A machine's hood needs a back that gives access to a gantry below and to paint pots above. Take x from the middle and z from the floor. The back fills x ±798.5, from the deck at z 802 to the ceiling at z 1,590, and is welded to the side walls. A screwed hatch covers x ±681, z 809 to 1,106, on M4 screws at x -600, 0 and 600, z 817 and 1,098. Above it, two steel doors cover z 1,110 to 1,566 and hinge at x ±685. Each is kept shut by two press-in magnets 8 mm in diameter, at x ±30, z 1,118 and 1,558. The pots are 120 wide, stand up to z 1,428 and must lift 45 out of a rack. 200 a year.

It is one flat sheet of 2 mm DC01 with two large windows, laser cut. Both are 1,330 wide, so the covers lap their edges by 15 or 16. The lower runs from z 825 to 1,090. The upper runs from 1,126 to 1,550, which leaves 77 above a pot lifted out of its rack.

The bar between the windows is only 36 high and has to serve both covers. The hatch's screws sit 8 above the lower window and the magnets 8 below the upper one, so the two rows are 20 apart.

Two millimetres would hold fewer than three turns of an M4 thread, so the hatch's holes are 5.4, for clinch nuts. The magnets are pressed in, and a laser-cut hole is too rough for that. These four are reamed to 7.94, for 0.06 of grip, and plugged during coating, because even 0.05 of paint in the bore would take 0.1 off its diameter. The magnets go in after coating. The windows' corners have a 4 mm radius, and the edges are deburred because hands reach through.

The part in CadQuery (millimetres):

```python
"""Rear wall."""

import cadquery as cq

SIDES = (-1, 1)
SKIN = 1.5
SHEET = 2
CLINCH_SHANK = {4: 5.4, 5: 6.4}  # self-clinching nuts, for threads in sheet

HALF = 800
INSIDE = HALF - SKIN
TOP = 802
CEILING = 1590
HATCH = dict(half=665, low=825, top=1090, sill=1126, upper=1550)
HATCH_SCREWS = [(x, z) for x in (-600, 0, 600) for z in (HATCH["low"] - 8, HATCH["top"] + 8)]
CATCH = dict(hole=7.94, places=[(s * 30, z) for s in SIDES for z in (HATCH["sill"] - 8, HATCH["upper"] + 8)])


def panel(width, low, high):
    """A sheet centred on x = 0, from y = 0 to SHEET."""
    return cq.Workplane("XZ").center(0, (low + high) / 2).rect(width, high - low).extrude(-SHEET)


def rods(points, d):
    return cq.Workplane("XZ").pushPoints(points).circle(d / 2).extrude(-SHEET)


wall = panel(2 * INSIDE, TOP, CEILING)
for low, high in ((HATCH["low"], HATCH["top"]), (HATCH["sill"], HATCH["upper"])):
    wall = wall.cut(panel(2 * HATCH["half"], low, high).edges("|Y").fillet(4))
wall = wall.cut(rods(HATCH_SCREWS, CLINCH_SHANK[4]))
wall = wall.cut(rods(CATCH["places"], CATCH["hole"]))

result = wall
```
